A locking rocker in a parts escapement turns on this pin. Heights are from the floor under the rocker.
- Rocker: 6.4 mm thick, 4.5 mm eye. It swings about 6° to each side, many times a minute, and must not climb.
- It presses on the pin sideways with up to 145 N, at mid thickness.
- Seat in the housing: 4.4 mm bore, from the floor down to −3 mm, with a #3-48 thread below it on the same axis.
- Lid: it rests on a ledge of the housing, with its underside at 16.5 mm. A #3-48 screw comes down through it to that thread and has to hold the pin as well.
- The pin is dropped in from above, after the rocker, and must come out again for service. From 12.1 mm up, a wall of the housing stands 2.65 mm from the pin's axis.
- Greased surroundings; 500 a year.

One screw has to hold lid and pin, so the pin is a hollow post 19.6 mm long, from the lid's underside to the bottom of the seat. A 2.7 mm bore lets the #3-48 screw through.

The housing has 19.5 mm from ledge to seat bottom. The lid also rests on that ledge, so a post of just 19.5 mm that comes out 0.1 mm short stays 0.1 mm loose. Hence the extra 0.1 mm. I hold the post to 19.6 ±0.03 mm, and ask the housing's designer to hold the 19.5 mm to ±0.05 mm; the post then stands 0.02 to 0.18 mm above the ledge, and the screw clamps it. At the post, the lid is lifted off its ledge by as much.

The journal is 4.37 mm, an easy fit in the seat and the eye. The rocker's 145 N acts about 3.35 mm above the seat's chamfered mouth. If the seat alone holds the pin, 486 N·mm on 7.0 mm³ gives about 70 MPa. The constant rocking is the harder duty, so I turn and drill the pin from O1 drill rod, harden it, and grind the journal.

Above 6.55 mm the post grows to 5.1 mm. This shoulder overlaps the eye and keeps the rocker down with 0.15 mm of play. The lower end tapers to 3.8 mm over 0.8 mm, so that it finds the eye and the seat when it is dropped in.

CAD program (CadQuery, mm):

```python
"""Pivot pin, about its axis. z = 0 is at the rocker's mid thickness, 3.2 mm above the floor under it.

The toggle is the rocker, and the cover is the lid.
"""

import cadquery as cq

PIVOT_SCREW_CLEAR = 2.7  # the cover's front screw runs down through the pivot pin
LEAD = 0.3  # lead-in chamfers
FLAT = 16.9  # height of the cover's top face, from z = 0
TOGGLE_T = 6.4
END_PLAY = 0.15  # over the toggle
PIVOT_SEAT_D, PIVOT_SEAT_L = 4.4, 3
PIVOT_D, PIVOT_HEAD_D = PIVOT_SEAT_D - 0.03, 5.1
PIVOT_POINT_L, PIVOT_POINT_D = 0.8, 3.8
FLOOR_Z = -TOGGLE_T / 2
PIVOT_Z = FLOOR_Z - PIVOT_SEAT_L
COVER_T = 3.6
RECESS_Z = FLAT - COVER_T
PIVOT_EXCESS = 0.1  # the pin stands so far above the cover's ledge, for the screw to clamp it
PIVOT_TOP_Z = RECESS_Z + PIVOT_EXCESS
SHOULDER_Z = TOGGLE_T / 2 + END_PLAY

# A hollow post that the cover's screw clamps into its seat; its shoulder keeps the toggle down
pin = (
    cq.Workplane("XZ")
    .moveTo(PIVOT_SCREW_CLEAR / 2, PIVOT_Z)
    .lineTo(PIVOT_POINT_D / 2, PIVOT_Z)
    .lineTo(PIVOT_D / 2, PIVOT_Z + PIVOT_POINT_L)
    .lineTo(PIVOT_D / 2, SHOULDER_Z)
    .lineTo(PIVOT_HEAD_D / 2, SHOULDER_Z)
    .lineTo(PIVOT_HEAD_D / 2, PIVOT_TOP_Z)
    .lineTo(PIVOT_SCREW_CLEAR / 2 + LEAD, PIVOT_TOP_Z)
    .lineTo(PIVOT_SCREW_CLEAR / 2, PIVOT_TOP_Z - LEAD)
    .close()
    .revolve(360, (0, 0), (0, 1))
)

result = pin
```
